One piece in each arm of a small quadcopter holds the motor and the rotor's two bearings, so that their gears mesh. We need 200,000 a year.

Datum: the rotor axis, x outward along the arm, z up from the shell's bosses.
- Gears: module 0.4, 13 and 59 teeth, pitch centres 14.40 mm with 0.17 mm of backlash and 0.10 mm of tip clearance there, motor inboard. They must never bind.
- Motor, shaft down, face at z 1.5: can 15.4 × 12 mm, flats across x; boss 6.1 mm; M1.6 holes at y ±5.5. It goes in from above with its 6.24 mm pinion on.
- Bearings 3 × 6 × 2 mm, outer faces at z −1 and z 26.5.
- Shell bosses for 1.7 mm screws: (−24.6, ±5.2) and (14.7, 0).
- Two 1.7 mm guard screws come down at 14 mm radius, ±49° from x, and bite below z 7.
- Outward room: 17 mm from the axis.
- Lift 1.67 N, rotor torque up to 40 mN·m, motor heat 10 W flat out, crash knocks on the rotor.

The motor's heat and the knocks point to nylon: PA6 keeps its shape hotter than ABS and is tough in thin walls. It is injection moulded, parted in its 1.5 mm plate.

The motor axis stands at 14.45 mm, 0.05 mm beyond the pitch centres, so scatter in the moulding doesn't bind the gears. Two close holes of 1.7 mm for the M1.6 screws hold that distance. The screws' play in them can take back 0.05 mm. From there the backlash would last for another 0.17 / (2 tan 20°) = 0.23 mm, but the teeth's tips meet the roots after 0.10 mm. The moulding's scatter and the gears' run-out must together stay under that, which is to be measured on the first mouldings. The hole between them is 6.4 mm, so the pinion passes.

A tower 7.8 mm across at its top carries the bearings, 25.5 mm apart between centres. Their seats are 5.91 mm for a light press, which leaves a wall of 0.95 mm at the top. The bore between them narrows toward the middle, where two core pins meet.

A socket 5.5 mm high surrounds the motor's foot. A taller cradle beside the can is tied to the tower by a 1 mm web, and three low webs brace the tower outward. Two posts rise to z 7 for the guard screws.

The model, in FreeCAD:

```python
"""Carrier. Holds the motor and both bearings at the gears' centre distance. The tower has no collar at its top, so that it draws. Drawn in its place on the craft: the rotor axis is at x 165, the tops of the shell's bosses at z 90.5."""

import math
import FreeCAD as App
import Part
from FreeCAD import Vector

ARM = 165  # centre to rotor axis
DRAFT = 0.75
PLAY = 0.1
PILOT = 1.35
CLEAR = 1.9
BOSS = 3.8
HEAD_ROOM = 3.7
MODULE = 0.4
PINION_TEETH = 13
GEAR_TEETH = 59
MESH_ROOM = 0.05  # the centres stand this much wider, for the moulded carrier's scatter
CENTRES = MODULE * (PINION_TEETH + GEAR_TEETH) / 2 + MESH_ROOM
MOTOR_X = ARM - CENTRES
BEARING_D, BEARING_W, BEARING_PRESS = 6, 2, 0.09  # MR63
MOTOR_D = 15.4
MOTOR_FLATS = 12
MOTOR_Z = 92
MOTOR_BOSS = (6.1, 1.4)
MOTOR_SCREWS = 5.5
CARRIER_Z, TOWER_Z, TOWER_TOP, TOWER_D, TOWER_BORE = 90.5, 89.5, 117, 7.8, 5
SOCKET_TOP, CRADLE_TOP, SPOTFACE = 97.5, 114, 0.3
MOTOR_HOLE = 1.7  # ISO 273 fine for M1.6: these holes set the gears' centres
CARRIER_SCREWS = [(140.4, -5.2), (140.4, 5.2), (179.7, 0)]
GUARD_FOOT = (14, 49)  # radius and angle round the rotor
GUARD_POST = 97.5


def slope(angle):
    return math.tan(math.radians(angle))


def polar(radius, angle, x=0):
    return x + radius * math.cos(math.radians(angle)), radius * math.sin(math.radians(angle))


def polygon(points):
    return Part.makePolygon(points + [points[0]])


def ring(points, z=0):
    return polygon([Vector(x, y, z) for x, y in points])


def rib(x0, x1, y0, y1, tip, root):
    """A drafted block, with these sizes at its tip."""
    corners = lambda g: [(x0 - g, y0 - g), (x1 + g, y0 - g), (x1 + g, y1 + g), (x0 - g, y1 + g)]
    return Part.makeLoft([ring(corners((tip - root) * slope(DRAFT)), root), ring(corners(0), tip)], True, True)


def post(x, y, d, tip, root):
    """A drafted boss, d across at its tip."""
    height = tip - root
    return Part.makeCone(d / 2 + height * slope(DRAFT), d / 2, height, Vector(x, y, root))


def pin(x, y, d, z0, z1):
    return Part.makeCylinder(d / 2, abs(z1 - z0), Vector(x, y, min(z0, z1)))


def turned(profile, x=0, y=0):
    """A body of revolution about an upright axis, from (radius, z) corners."""
    face = Part.Face(polygon([Vector(x + r, y, z) for r, z in profile]))
    return face.revolve(Vector(x, y, 0), Vector(0, 0, 1), 360)


def pilot(x, y, mouth, floor):
    """The hole that a tapping screw bites into, with its lead-in and draft."""
    taper = (mouth - floor) * slope(0.6)
    r = PILOT / 2
    profile = [(0, mouth + 1), (r + 0.2, mouth + 1), (r + 0.2, mouth), (r + taper / 4, mouth - 0.3), (r - 3 * taper / 4, floor), (0, floor)]
    return turned(profile, x, y)


def guard_feet():
    return [polar(GUARD_FOOT[0], side * GUARD_FOOT[1], ARM) for side in (-1, 1)]


def can_section(z, grow=0, x=0):
    """The flat-sided section of the motor, grown all round."""
    r, flat = MOTOR_D / 2 + grow, MOTOR_FLATS / 2 + grow
    y = math.sqrt(r * r - flat * flat)
    a, b, c, d = Vector(x + flat, -y, z), Vector(x + flat, y, z), Vector(x - flat, y, z), Vector(x - flat, -y, z)
    return Part.Wire([
        Part.LineSegment(a, b).toShape(),
        Part.Arc(b, Vector(x, r, z), c).toShape(),
        Part.LineSegment(c, d).toShape(),
        Part.Arc(d, Vector(x, -r, z), a).toShape(),
    ])


flat = MOTOR_X + MOTOR_FLATS / 2
thick = MOTOR_Z - CARRIER_Z
plate = Part.Face(can_section(CARRIER_Z, 1.2, MOTOR_X)).extrude(Vector(0, 0, thick))
parts = [
    pin(ARM, 0, TOWER_D + 2.4, CARRIER_Z, MOTOR_Z),
    Part.makeBox(CENTRES, TOWER_D, thick, Vector(MOTOR_X, -TOWER_D / 2, CARRIER_Z)),
]
for x, y in CARRIER_SCREWS[:2]:
    parts.append(Part.makeBox(MOTOR_X - 3 - x, 4, thick, Vector(x, y - 2, CARRIER_Z)))
for x, y in [CARRIER_SCREWS[2], *guard_feet()]:
    arm = Part.makeBox(math.hypot(x - ARM, y), 3.4, thick, Vector(0, -1.7, 0))
    arm.Placement = App.Placement(Vector(ARM, 0, CARRIER_Z), App.Rotation(Vector(0, 0, 1), math.degrees(math.atan2(y, x - ARM))))
    parts.append(arm)
parts += [pin(x, y, 4.2, CARRIER_Z, MOTOR_Z) for x, y in CARRIER_SCREWS + guard_feet()]
plate = plate.multiFuse(parts).removeSplitter()

# Motor socket, cradle and web, tower, posts for the guard's screws
parts = [Part.makeLoft([can_section(MOTOR_Z, 1.2, MOTOR_X), can_section(SOCKET_TOP, 1.1, MOTOR_X)], True, True)]
cradle = [[(flat + 0.2, -5.4), (flat + 1.7, -5.4), (flat + 1.7, 5.4), (flat + 0.2, 5.4)], [(flat + 0.5, -2.6), (flat + 1.45, -2.6), (flat + 1.45, 2.6), (flat + 0.5, 2.6)]]
parts.append(Part.makeLoft([ring(cradle[0], MOTOR_Z - 0.5), ring(cradle[1], CRADLE_TOP)], True, True))
parts.append(rib(flat + 1.1, ARM - 3, -0.5, 0.5, CRADLE_TOP - 0.5, MOTOR_Z - 0.5))
parts += [post(ARM, 0, TOWER_D, TOWER_TOP, MOTOR_Z - 0.5), pin(ARM, 0, TOWER_D + 0.4, TOWER_Z, MOTOR_Z - 0.5)]
parts += [post(x, y, BOSS - 0.3, GUARD_POST, MOTOR_Z - 0.5) for x, y in guard_feet()]
# Webs brace the tower against a knock
for side in (-1, 1):
    web = rib(TOWER_D / 2 - 0.5, GUARD_FOOT[0] - 1, -0.55, 0.55, GUARD_POST - 0.5, MOTOR_Z - 0.5)
    web.rotate(Vector(0, 0, 0), Vector(0, 0, 1), side * GUARD_FOOT[1])
    web.translate(Vector(ARM, 0, 0))
    parts.append(web)
toe = CARRIER_SCREWS[2][0] - HEAD_ROOM / 2
profile = [(ARM, MOTOR_Z - 0.5), (toe, MOTOR_Z - 0.5), (toe, MOTOR_Z + 1), (ARM, SOCKET_TOP + 2)]
gusset = Part.Face(polygon([Vector(x, -1, z) for x, z in profile])).extrude(Vector(0, 2, 0))
parts.append(gusset.common(rib(ARM + 1, toe + 1, -0.55, 0.55, SOCKET_TOP + 2, MOTOR_Z - 0.5)))
carrier = plate.multiFuse(parts).removeSplitter()

# Seats for the 050 motor and two MR63 bearings
carrier = carrier.cut(Part.makeLoft([can_section(MOTOR_Z, 0.05, MOTOR_X), can_section(SOCKET_TOP + 0.5, 0.15, MOTOR_X)], True, True))
seat, bore, middle = (BEARING_D - BEARING_PRESS) / 2, TOWER_BORE / 2, (TOWER_Z + TOWER_TOP) / 2
low, high = TOWER_Z + BEARING_W, TOWER_TOP - BEARING_W
carrier = carrier.cut(turned([(0, TOWER_Z), (seat + 0.15, TOWER_Z), (seat, TOWER_Z + 0.3), (seat, low), (bore, low), (bore - 0.15, middle), (bore, high), (seat, high), (seat, TOWER_TOP - 0.3), (seat + 0.15, TOWER_TOP), (0, TOWER_TOP)], ARM))
holes = [pin(MOTOR_X, 0, MOTOR_BOSS[0] + 3 * PLAY, TOWER_Z, SOCKET_TOP), *(pin(MOTOR_X, s * MOTOR_SCREWS, MOTOR_HOLE, TOWER_Z, SOCKET_TOP) for s in (-1, 1))]
holes += [pin(x, y, CLEAR, TOWER_Z, SOCKET_TOP) for x, y in CARRIER_SCREWS] + [pilot(x, y, GUARD_POST, CARRIER_Z - 0.5) for x, y in guard_feet()]
holes += [pin(MOTOR_X, s * MOTOR_SCREWS, 3.4, TOWER_Z, CARRIER_Z + SPOTFACE) for s in (-1, 1)]
for hole in holes:
    carrier = carrier.cut(hole)

result = carrier.removeSplitter()
Part.show(result)
```
